- Carries the front edge of a server's removable bottom cover and keeps its middle from sagging.
- Datum: the drive cage's outer face (height 0, toward the cover) and its front edge; x from the middle.
- Cage: holes for 3 mm rivets 5.5 behind the edge, at x −101.5, 5.5 and 112.5.
- Cover: inner face at height 4.1, front edge 16.8 behind the cage's edge. It arrives sliding forward over its last 6 mm. It is painted steel, hook and all, but bare where it lies on the rail.
- Hook under the cover: 206 long, centred. It starts 36.4 behind the cage's edge and leans 15° away from the cover, 9.5 long and 1 thick. The rail must reach between hook and cover.
- Side rails' lips begin at x ±212.2.
- The cover weighs up to 1.7 kg and hangs below the rail in use.
- One per case, 3,000 a year; it should earth the cover.

Cage and cover are 4.1 mm apart, so a 1.0 mm strip has to step up by 3.1 to lie against the cover. I joggle it on the brake: a flat foot on the cage with three rivet holes, then the step, then a ledge under the cover. Bare galvanised steel earths the cover where it meets bare steel. In use the cover hangs by its hook and can sit 0.1 off the ledge, so the hook's face toward the middle tongue must be kept free of paint too; painted, it leaves the rail no sure earth contact.

The ledge is split by two slots into three tongues. The middle one is 210 wide at its edge and reaches 32.3 behind the cage's edge. There the hook has opened 4.1 × tan 15° = 1.1 mm, so the 1.0 sheet enters with 0.1 to spare and holds the cover up. Its corners are cut back. The two outer tongues dip 1.3 at their rear edge.

The cover's weight is small: 17 N at 27 mm from the rivets, over 210 mm of width, is about 13 MPa. The laser cuts the outline, which needs no tool of its own at 3,000 a year.

CAD program (FreeCAD, mm):

```python
"""Front rail. The bottom cover's front edge slides over the two outer tongues, and its lip hooks under the middle one.

The case lies upside down, so the cover is on top. y runs forward from the case's rear:
the cage's front edge is at y = 498, and its outer face at z = 259.7.
"""

from math import atan2, cos, sin, tan

import FreeCAD as App
import Part
from FreeCAD import Vector

H = 265
FRONT = 501.5
T = 1.2
THIN = 1.0
LIP = FRONT - 20  # the cover ends 0.3 behind this
GAP = 0.3
RAIL_TOP = H - T
RAIL_EDGE = 212.2
FRONT_RAIL_EDGE = 465.7
COLUMN = 107
CAGE_TOP = 259.7
CAGE_FRONT = FRONT - 3.5
WALLS = [COLUMN * i for i in range(-2, 3)]
INSET = 5.5  # screws and rivets from the middle of their cage wall
LIP_RIVETS = [(x + INSET, FRONT - 9) for x in WALLS[1:4]]


def prism(points, direction):
    """Closed polygon through the points, extruded along direction."""
    return Part.Face(Part.makePolygon(points + points[:1])).extrude(direction)


def fold(lo, hi, outline, inside, outside):
    """Bent sheet with the given outline, from lo to hi along X, rounded at its inside and outside corners."""
    sheet = prism([Vector(lo, y, z) for y, z in outline], Vector(hi - lo, 0, 0))
    for r, corners in ((THIN, inside), (2 * THIN, outside)):
        for y, z in corners:
            middle = Vector((lo + hi) / 2, y, z)
            edge = min(sheet.Edges, key=lambda e: e.CenterOfMass.distanceToPoint(middle))
            sheet = sheet.makeFillet(r, [edge])
    return sheet


top, foot = RAIL_TOP - THIN / 2, CAGE_TOP + THIN / 2

# step from the cage up to the rail
miter = THIN / 2 * tan(atan2(top - foot, 6.5) / 2)
low_in, low_out = (LIP + 5 + miter, CAGE_TOP + THIN), (LIP + 5 - miter, CAGE_TOP)
high_in, high_out = (LIP - 1.5 - miter, RAIL_TOP - THIN), (LIP - 1.5 + miter, RAIL_TOP)
step = [
    (CAGE_FRONT, CAGE_TOP + THIN), low_in, high_out, (473, RAIL_TOP),
    (473, RAIL_TOP - THIN), high_in, low_out, (CAGE_FRONT, CAGE_TOP),
]
rail = fold(-RAIL_EDGE + GAP, RAIL_EDGE - GAP, step, [low_in, high_in], [low_out, high_out])

# middle tongue
outline = [(-110, 474), (-110, 470), (-105, FRONT_RAIL_EDGE), (105, FRONT_RAIL_EDGE), (110, 470), (110, 474)]
middle = prism([Vector(x, y, RAIL_TOP - THIN) for x, y in outline], Vector(0, 0, THIN))

# outer tongues, bent down
slope = atan2(1.3, 3.6)
miter = THIN / 2 * tan(slope / 2)
dy, dz = THIN / 2 * sin(slope), THIN / 2 * cos(slope)
bend_in, bend_out = (471.3 + miter, RAIL_TOP - THIN), (471.3 - miter, RAIL_TOP)
tongue = [
    (474, RAIL_TOP), bend_out, (467.7 - dy, top - 1.3 + dz),
    (467.7 + dy, top - 1.3 - dz), bend_in, (474, RAIL_TOP - THIN),
]
outer = fold(116, RAIL_EDGE - GAP, tongue, [bend_in], [bend_out])

rail = rail.multiFuse([middle, outer, outer.mirror(Vector(0, 0, 0), Vector(1, 0, 0))]).removeSplitter()

windows = []
for x, y in [(-111, 469.5), (111, 469.5)]:
    window = Part.makeBox(3.6, 14, 6, Vector(x - 3.6 / 2, y - 14 / 2, CAGE_TOP - 1))
    upright = [e for e in window.Edges if e.BoundBox.ZLength > 1]
    windows.append(window.makeFillet(1.7, upright))
rivets = [Part.makeCylinder(3.1 / 2, 6, Vector(x, y, CAGE_TOP - 1)) for x, y in LIP_RIVETS]

result = rail.cut(windows + rivets).removeSplitter()
Part.show(result)
```
